Exhaust with some graphite dust leaves a vacuum pump through a hole in its front cover, and this housing must press a felt round the outlet so that all the gas passes through it, then turn the gas down, away from a gauge above. From the pump's bore centre and the face of the cover's pad: the pad is 36 mm wide and runs from 30.4 to 55.6 mm up, with the outlet, a 6.5 mm hole, 11.5 mm left of the middle at 38 mm up, M4 threads 11 mm either side at 49 mm up and a bolt head 3.5 mm high at 39 mm up; the felt is an arch open at the foot, 51 mm wide, from 33.5 to 59.5 mm up, with an opening 32 mm wide that reaches 53.5 mm up, 6 mm thick and to be squeezed to 5. Port bosses stand 20 mm behind the pad's face and the gauge starts 70 mm up; users remove the housing for service, and we need 3,000 a year.

A thin box with posts and a hood is one shot in a die, and at 3,000 a year the die pays. It is cast in A380 and painted, with side walls of 2 to 2.4 mm and a 3 mm front.

Two posts round the screws stand on the pad and fix the felt's room at 5 mm, however hard the user tightens. That depth also clears the bolt head by 1.5 mm. The lower wall rests on the pad and closes the open foot of the arch, so gas can leave only through felt. The room is slightly smaller than the felt, which therefore stays in the box when this comes off.

Above about 52 mm the walls run back 16 mm as a hood. It catches the gas that comes out behind the felt and turns it down. It ends 4 mm short of the port bosses.  Draft is 1° outside and 2° inside.

The model, in FreeCAD:

```python
"""Silencer box."""

import math

import FreeCAD as App
import Part
from FreeCAD import Vector

BOX_W, BOX_FROM, BOX_TO, BOX_DEPTH, BOX_WALL, HOOD_L, HOOD_H = 56, 31, 62, 8, 2.5, 24, 10
BOX_SCREWS = [(-11, 49), (11, 49)]
FELT_ROOM = 5


def rounded_rectangle(width, height, radius, center):
    """A closed wire, parallel to XY, around the center."""
    x, y = width / 2 - radius, height / 2 - radius
    corners = [(x, y, 0), (-x, y, 90), (-x, -y, 180), (x, -y, 270)]
    arcs = [
        Part.makeCircle(radius, center + Vector(u, v, 0), Vector(0, 0, 1), angle, angle + 90)
        for u, v, angle in corners
    ]
    edges = []
    for arc, following in zip(arcs, arcs[1:] + arcs[:1]):
        start = arc.valueAt(arc.LastParameter)
        end = following.valueAt(following.FirstParameter)
        edges += [arc, Part.makeLine(start, end)]
    return Part.Wire(edges)


def tapered_block(width, height, radius, center, amount, taper):
    """A rounded block that narrows upwards by the taper angle on every side."""
    inset = amount * math.tan(math.radians(taper))
    bottom = rounded_rectangle(width, height, radius, center)
    top = rounded_rectangle(
        width - 2 * inset, height - 2 * inset, radius - inset, center + Vector(0, 0, amount)
    )
    return Part.makeLoft([bottom, top], True, True)


def silencer_casting():  # z = 0 sits on the pad of the cover
    middle, high = (BOX_FROM + BOX_TO) / 2, BOX_TO - BOX_FROM
    base = Vector(0, middle, BOX_DEPTH - HOOD_L)
    part = tapered_block(BOX_W, high, 2, base, HOOD_L, 1)
    part = part.makeFillet(1, [e for e in part.Edges if e.BoundBox.ZMin > BOX_DEPTH - 0.01])
    # room of the felt
    room = tapered_block(
        BOX_W - 2 * BOX_WALL + 1, high - 2 * BOX_WALL + 1, 2, base, HOOD_L - BOX_DEPTH + FELT_ROOM, 2
    )
    part = part.cut(room)
    posts = [Part.makeCone(3.7, 4.1, FELT_ROOM, Vector(x, y, 0)) for x, y in BOX_SCREWS]
    part = part.multiFuse(posts).removeSplitter()
    part = part.makeFillet(0.8, [e for e in part.Edges if abs(e.CenterOfMass.z - FELT_ROOM) < 0.01])
    return part.cut(hood_notch())


def hood_notch():
    """What is open under the hood, where the exhaust leaves."""
    corner = BOX_TO - HOOD_H - 0.5
    points = [(0, 0), (corner, 0), (BOX_TO - HOOD_H + 1, -HOOD_L), (0, -HOOD_L)]
    outline = Part.makePolygon([Vector(-BOX_W, y, z) for y, z in points + points[:1]])
    notch = Part.Face(outline).extrude(Vector(2 * BOX_W, 0, 0))
    edges = [e for e in notch.Edges if (e.CenterOfMass - Vector(0, corner, 0)).Length < 0.01]
    return notch.makeFillet(1, edges)


part = silencer_casting()
for x, y in BOX_SCREWS:
    sink = 9 / 2 - 4.5 / 2
    part = part.cut(Part.makeCylinder(4.5 / 2, BOX_DEPTH, Vector(x, y, 0)))
    part = part.cut(Part.makeCone(4.5 / 2, 9 / 2, sink, Vector(x, y, BOX_DEPTH - sink)))

result = part.removeSplitter()
Part.show(result)
```
